- In a banknote counter, notes slide down a hopper onto a rubber pad under the feed tyres. The last notes stick on the rubber before the tyres reach them. This part must carry them in, yet leave the pad free to brake notes under the tyres.
- Datum: the nip line, with y rearward along the pad and z square to it, zero on the pad's surface.
- Six tyres, 38 mm across and 7 mm wide, stand at x = ±9, ±27 and ±45. They run 0.1 mm above the pad at y = 0.
- The pad spans x = ±52, y = -6 to 5.9.
- A seat on the hopper plate continues the pad's plane from y = 6 to 16. Behind it the hopper's surface is 0.5 mm higher.
- Notes are 0.1 mm thick, dusty, and pass at 1.3 m/s.
- 30,000 a year.

It must be slippery, hard-wearing and thin enough for the wedge under the tyres, so it is blanked from 0.15 mm stainless spring steel 301.

The sheet is as wide as the pad, 104 mm, and runs from y = 15.8 to y = 3. There the tyres stand 0.1 + 3² / (2 x 19) = 0.34 mm over the pad, which leaves 0.19 mm above the steel for a 0.1 mm note. At the nip itself the sheet would not fit under them.

Five fingers go on between the tyres, to 2 mm past the nip. They are 8 mm wide in gaps of 11 mm, so each tyre keeps 1.5 mm of clearance and bare rubber beneath it.

Nearly 10 mm of the sheet's length lies on the hopper seat for glue. Corners have a 1 mm radius. The blank is punched from the glued side: a blank's burr forms on the face that the punch meets, so it lies underneath, away from the notes.

The part in CadQuery (millimetres):

```python
"""Finger sheet. Five fingers pass the nip between the feed tyres."""

import cadquery as cq

PLAY = 0.2
CORE_L = 10.8
SPACER_L = 7.2
FEED_X = [(k - 2.5) * (CORE_L + SPACER_L) for k in range(6)]
PAD_HALF = 52
FINGER_T, FINGER_W, FINGER_TIP, FINGER_ROOT, FINGER_SEAT = 0.15, 8, -2, 3, 16  # along the pad from the nip: notes slide on steel until the tyres have them


fingers = (
    cq.Workplane("XY", origin=(0, (FINGER_ROOT + FINGER_TIP) / 2, 0))
    .rarray(CORE_L + SPACER_L, 1, len(FEED_X) - 1, 1)
    .rect(FINGER_W, FINGER_ROOT - FINGER_TIP)
    .extrude(FINGER_T)
)

result = (
    cq.Workplane("XY", origin=(0, FINGER_ROOT, 0))
    .box(2 * PAD_HALF, FINGER_SEAT - PLAY - FINGER_ROOT, FINGER_T, centered=(True, False, False))
    .union(fingers)
    .edges("|Z")
    .fillet(1)
)
```
